At the end of the plating arm a PTFE tube, 1.6 mm outside and 1.0 inside, must be gripped without being crushed, and staff must be able to change it by hand.

The arm has a conical seat of 60 degrees included angle. Take its wide end, 3.6 mm across, as datum; it narrows to 2.0 mm at 1.4 below. Above the datum the hole is 4.5 mm wide, then threaded M5 x 0.5 from 0.8 up to the arm's top at 3.2. A hollow hand screw, bore 2.8 and 5 mm long, presses down in it; its head, 7 mm across, begins 3 mm above its lower end. Hole and screw lean 10 degrees from square to the arm's top.

Design the piece between tube, seat and screw. A plugged tip at 8 bar pushes on the tube with about 0.6 N. Sample, alcohol and diluted bleach can reach it. We need 300 a year.

The grip should come all round, so the piece is a tapered collar that the seat squeezes inward. PTFE is soft enough to close on the tube without nicking it and bears all the liquids.

The cone matches the seat's 60 degrees, from 3.6 mm down to 2.1 over 1.3 mm, so it stops just short of the seat's narrow end. The bore is 1.5 mm, 0.1 under the tube, and holds it lightly before the screw is turned.

A collar 1.2 mm thick takes the screw's end. At first contact the screw's head is still 1 mm above the arm on the axis, but the lean brings one side of it 0.6 mm nearer. That leaves about 0.4 mm of travel for tightening, and the arm's thread, which ends 0.8 above the datum, allows little more. On the 60-degree seat this narrows the cone by over 0.4 mm across, and the bore already touches the tube, so it is enough to close the cone on it.

Above it a sleeve, 2.6 mm across, fills the screw's bore and ends flush with its top. The turning screw then rubs on the sleeve, not on the tube. The sleeve is turned on the bar, the cone afterwards in a collet. Holding force is to be tested by pulling.

CAD program (build123d, mm):

```python
"""Ferrule. Its cone closes on the tube when the screw presses on its collar."""

from build123d import *

TUBE_D = 1.6
CONE_D = 3.6
CONE_H = 1.4
FERRULE_BORE = TUBE_D - 0.1


def outline(corners, plane=Plane.XY):
    """Polygon through (u, v), (u, v, radius) or (u, v, 0, chamfer)."""
    with BuildSketch(plane) as sketch:
        Polygon(*(c[:2] for c in corners), align=None)
        for u, v, *edge in corners:
            if any(edge):
                corner = sketch.sketch_local.vertices().sort_by_distance((u, v, 0))[0]
                fillet(corner, edge[0]) if edge[0] else chamfer(corner, edge[1])
    face = sketch.sketch.face()
    return face if face.normal_at().dot(plane.z_dir) > 0 else -face


def turned(*corners):
    """Half section of a round piece, from (diameter, z) corners."""
    return outline([(d / 2, *rest) for d, *rest in corners], Plane.XZ)


with BuildPart() as ferrule:
    revolve(turned((FERRULE_BORE, -CONE_H + 0.1), (2.1, -CONE_H + 0.1), (CONE_D, 0), (CONE_D, 1.2), (2.6, 1.2), (2.6, 6.2), (FERRULE_BORE, 6.2)), Axis.Z)

result = ferrule.part
```
